- The hollow motor shaft of a robot joint, driving a strain-wave gear at up to 3 N·m and 2400 rpm.
- Distances run rearward from the seat in the gear's wave generator.
- 0 to 14: wave generator, bore 30 mm with a flat 14.44 from the axis that ends at 12.8, pressed on.
- 14 to 21 and 51 to 58: ball bearings 30 x 42 x 7, tight on the shaft.
- 28 to 44: magnet ring, bore 32, bonded; its front end needs a stop.
- 58 to 76: brake disc's hub, sliding, bore 30.04 with the same flat from 60.5 on.
- 76 to 79.5: encoder ring, bore 30.04, held by a set screw.
- A 25 mm tube runs through at another speed and must not touch.
- 300 a year.

Everything on this shaft has to run true to the two bearings, so I turn it from C45 bar and grind both journals to 30.014 mm, a light press fit.

The bore is 26, which clears the inner tube by 0.5 mm all round and leaves a 2 mm wall. Torque hardly matters: 3 N·m gives about 1.3 MPa in the full tube.

Between the bearings the shaft is 31.96 mm. That gives each bearing a shoulder almost 1 mm high and leaves 0.02 mm for adhesive under the magnet ring. A collar 35 across and 2 long stops the magnets at their place.

A flat at each end, 14.4 mm from the axis, drives the wave generator in front and the brake disc behind, and gives the encoder ring's set screw a seat. The wall there is 1.4 mm, so the flats go no deeper.

The model, in CadQuery:

```python
"""Rotor shaft 32. The brief's distances start at z = -63 and run toward -z."""

import cadquery as cq

SLIP = 0.04  # off the shaft, where a spigot slides home or is glued
PRESS = 0.014  # on the shaft, where a ring is pressed: m5
BREAK = 0.3  # lead-in chamfer where a narrow face must bear

# One size of joint drive. z = 0 on the housing's face, the output toward +z, the housing's neck toward +x.
wall = 10  # the housing's front wall
tube_seal = (32, 4)  # between rotor and cable tube: outside, width
roller = ("RB5013", 50, 80, 13, 64)  # crossed roller bearing: name, bore, outside, width, roller circle
lip = 8  # from that bearing to the cup
ring = (110, 100, 90, 14)  # circular spline: outside, screw circle, spigots, width
cup = (81, 42, 52, 4)  # flexspline: outside, length, boss, floor
plate = 9.5  # the bearing plate's thickness
bearing = ("6806", 30, 42, 7)  # the rotor's two: name, bore, outside, width
stator = (90, 56, 28, 16)  # outside, bore, length over the windings, stack
brake = (1.6, 8, 68, 16)  # N m, W, outside, length

SHOULDER = 1.0
BEARING_LIP = 1.5
WINDING_GAP = 1.0
CASE_SPIGOT = 1.5
BRAKE_GAP = 0.5
RING_T = 3.5
RING_GAP = 0.5
SHAFT_FLAT = 0.6  # drives wave generator, brake hub and encoder ring

z_roller = -wall
z_lip = z_roller - roller[3]
z_cup = z_lip - lip
z_web = z_cup - cup[1]
z_ring = z_web + ring[3]
z_shaft = z_ring - tube_seal[1]
z_case = z_web - plate
z_motor = z_case - CASE_SPIGOT
z_nose = z_motor + bearing[3]
z_stator = z_motor - WINDING_GAP
z_rotor = z_stator - (stator[2] - stator[3]) / 2
z_rear = z_stator - stator[2] - WINDING_GAP
z_brake = z_rear - bearing[3] - BEARING_LIP
z_reader = z_brake - brake[3] - BRAKE_GAP - RING_T - RING_GAP
shaft_d = bearing[1]
tube_d = shaft_d - 5

front, rear = z_shaft, z_reader + RING_GAP
journal, seat, collar = shaft_d + PRESS, shaft_d + 2 * SHOULDER - SLIP, z_rotor + 2
bore = tube_d + 1

# (r, z) points down the outside, then back up the bore
profile = [
    (journal / 2 - BREAK, front),
    (journal / 2, front - BREAK),
    (journal / 2, z_motor),
    (seat / 2, z_motor),
    (seat / 2, collar),
    (seat / 2 + 1.5, collar),
    (seat / 2 + 1.5, z_rotor),
    (seat / 2, z_rotor),
    (seat / 2, z_rear),
    (journal / 2, z_rear),
    (journal / 2, rear + BREAK),
    (journal / 2 - BREAK, rear),
    (bore / 2, rear),
    (bore / 2, front),
]
piece = cq.Workplane("XZ").polyline(profile).close().revolve(360, (0, 0, 0), (0, 1, 0))

# Each flat from its shoulder to the shaft's end.
for shoulder, end in ((z_nose + 1, front), (z_brake - 0.8, rear)):
    flat = (
        cq.Workplane("XY")
        .box(shaft_d / 2 + SHAFT_FLAT, 2 * shaft_d, abs(end - shoulder), centered=(False, True, False))
        .translate((shaft_d / 2 - SHAFT_FLAT, 0, min(shoulder, end)))
    )
    piece = piece.cut(flat)

result = piece
```
